Ballast of 2 to 2.5 kg is needed for a desk lamp, hidden under a thin domed cover that is 198 mm across inside at the rim. Heights are from the desk. The ballast holds up the cover's crown at 78.2 mm, under a column foot 27 mm across. An M10 pipe on the centre line ends at 18 mm, and its nut and washers, 12.6 mm high and 20 mm across, pull up against the ballast with 1.4 mm of pipe showing. A closing plate meets it at 5 mm, on three M3 screws at 88 mm radius, one at the front. A 6.2 mm cord enters at the back, 10.5 mm up. Inside, it carries a cord clamp (two M4, 18 mm apart, 30 mm behind the centre), a terminal strip (two M2.5, 23 and 31 mm to one side) and an M4 earth screw. Dry rooms; 2,000 a year.

The ballast must be cheap, heavy and hollow, so it is sand-cast in iron, then faced, drilled, tapped and painted. The brass cover and column are earthed through it, so these places are masked and stay bare: the earth screw's thread and seat, the ceiling under the pipe's washer, and the top face that the cover rests on. About 40% of the metal is in a rim 193 mm across and 16.5 mm wide, where it steadies the lamp best and gives the M3 threads about 7 mm of iron on each side.

The ceiling is at 32 mm, which is the pipe's end plus 1.4 mm and the nut stack. Its 8.5 mm roof gives the M4 cord-clamp screws two diameters of thread. A central hub, 30 mm across at its foot and 26 at the top, rises to the crown, so the column's thrust goes straight down through iron, and the thin cover is only squeezed, not bent.

Sides taper and corners have 3 mm radii for moulding. A 13 mm notch, open below and reaching 14 mm above the desk, lets the cord in. The casting comes to about 317 cm³, or 2.3 kg.

CAD program (OpenSCAD, mm):

```openscad
// Weight.

$fn = 96;

PITCH = 0.5;  // M3 coarse
PIPE_HOLE = 10.3;
FELT_T = 2;
PLATE_T = 3;
PLATE_SCREW_R = 88;
PLATE_TAP = 7;
BASE_H = 79;
COVER_T = 0.8;
WEIGHT_R = 96.5;
WEIGHT_RING_R = 80;
WEIGHT_RING_TOP = 18;
CEILING_R = 48;
CEILING_Z = 32;
ROOF_T = 8.5;
WEIGHT_HUB_R = 13;
NOTCH_W = 13;
NOTCH_TOP = 14;
CLAMP_Y = 30;  // cord clamp: place and screw spacing
CLAMP_SCREWS = 18;
EARTH_AT = [-20, -26];
STRIP_X = 27;
STRIP_PITCH = 8;
WEIGHT_Z = FELT_T + PLATE_T;

REVOLVE_FN = 192;
ARC_STEP = 10;  // degrees per facet of a rounded corner
EPS = 0.01;

CLAMP_AT = [for (side = [-1, 1]) [side * CLAMP_SCREWS / 2, CLAMP_Y]];
STRIP_AT = [for (side = [-1, 1]) [STRIP_X + side * STRIP_PITCH / 2, 0]];

// The arc that rounds corner b between its neighbours a and c.
function corner_arc(a, b, c, r) =
    let (
        u = (a - b) / norm(a - b),
        v = (c - b) / norm(c - b),
        half = acos(u * v) / 2,
        centre = b + (u + v) / norm(u + v) * r / sin(half),
        from = b + u * r / tan(half) - centre,
        start = atan2(from[1], from[0]),
        sweep = sign(cross(v, u)) * (180 - 2 * half),
        steps = ceil(abs(sweep) / ARC_STEP)
    )
    [for (k = [0 : steps])
        let (angle = start + sweep * k / steps)
        centre + r * [cos(angle), sin(angle)]];

// A closed outline with the corners from index first to last rounded.
module profile(points, first, last, r = 3) {
    n = len(points);
    polygon([
        for (i = [0 : n - 1])
            each (i >= first && i <= last
                ? corner_arc(points[i - 1], points[i], points[(i + 1) % n], r)
                : [points[i]])
    ]);
}

// A blind thread, with its core hole drilled two pitches deeper.
module tapped_hole(d, depth) {
    translate([0, 0, -EPS]) {
        cylinder(d = d, h = depth + EPS);
        cylinder(d = d - PITCH, h = depth + 2 * PITCH + EPS);
    }
}

module through_hole(at, d) {
    translate([at[0], at[1], WEIGHT_Z - EPS])
        cylinder(d = d, h = BASE_H - WEIGHT_Z + EPS);
}

module weight_bell() {
    top = BASE_H - COVER_T;
    roof = CEILING_Z + ROOF_T;
    rotate_extrude($fn = REVOLVE_FN)
        profile([
            [0, WEIGHT_Z],
            [WEIGHT_R, WEIGHT_Z],
            [WEIGHT_R - 0.5, WEIGHT_RING_TOP],
            [WEIGHT_RING_R, WEIGHT_RING_TOP + 2],
            [CEILING_R + 2, roof],
            [WEIGHT_HUB_R + 2, roof],
            [WEIGHT_HUB_R, top],
            [0, top],
        ], 2, 5);
}

// The room under the weight, with the notch for the cord.
module weight_hollow() {
    rotate_extrude($fn = REVOLVE_FN)
        profile([
            [0, WEIGHT_Z - EPS],
            [WEIGHT_RING_R, WEIGHT_Z - EPS],
            [WEIGHT_RING_R, WEIGHT_Z],
            [WEIGHT_RING_R - 1, WEIGHT_RING_TOP - 5],
            [CEILING_R, CEILING_Z],
            [0, CEILING_Z],
        ], 3, 4);

    translate([0, WEIGHT_R + EPS, 0])
        rotate([90, 0, 0])
            linear_extrude(height = WEIGHT_R + EPS)
                profile([
                    [-NOTCH_W / 2, WEIGHT_Z - EPS],
                    [NOTCH_W / 2, WEIGHT_Z - EPS],
                    [NOTCH_W / 2, WEIGHT_Z],
                    [NOTCH_W / 2 - 1, NOTCH_TOP],
                    [1 - NOTCH_W / 2, NOTCH_TOP],
                    [-NOTCH_W / 2, WEIGHT_Z],
                ], 3, 4);
}

module weight() {
    difference() {
        weight_bell();
        weight_hollow();
        through_hole([0, 0], PIPE_HOLE);
        for (at = concat(CLAMP_AT, [EARTH_AT]))
            through_hole(at, 4);
        for (at = STRIP_AT)
            through_hole(at, 2.5);
        for (angle = [30, 150, 270])
            rotate([0, 0, angle])
                translate([PLATE_SCREW_R, 0, WEIGHT_Z])
                    tapped_hole(3, PLATE_TAP);
    }
}

weight();
```
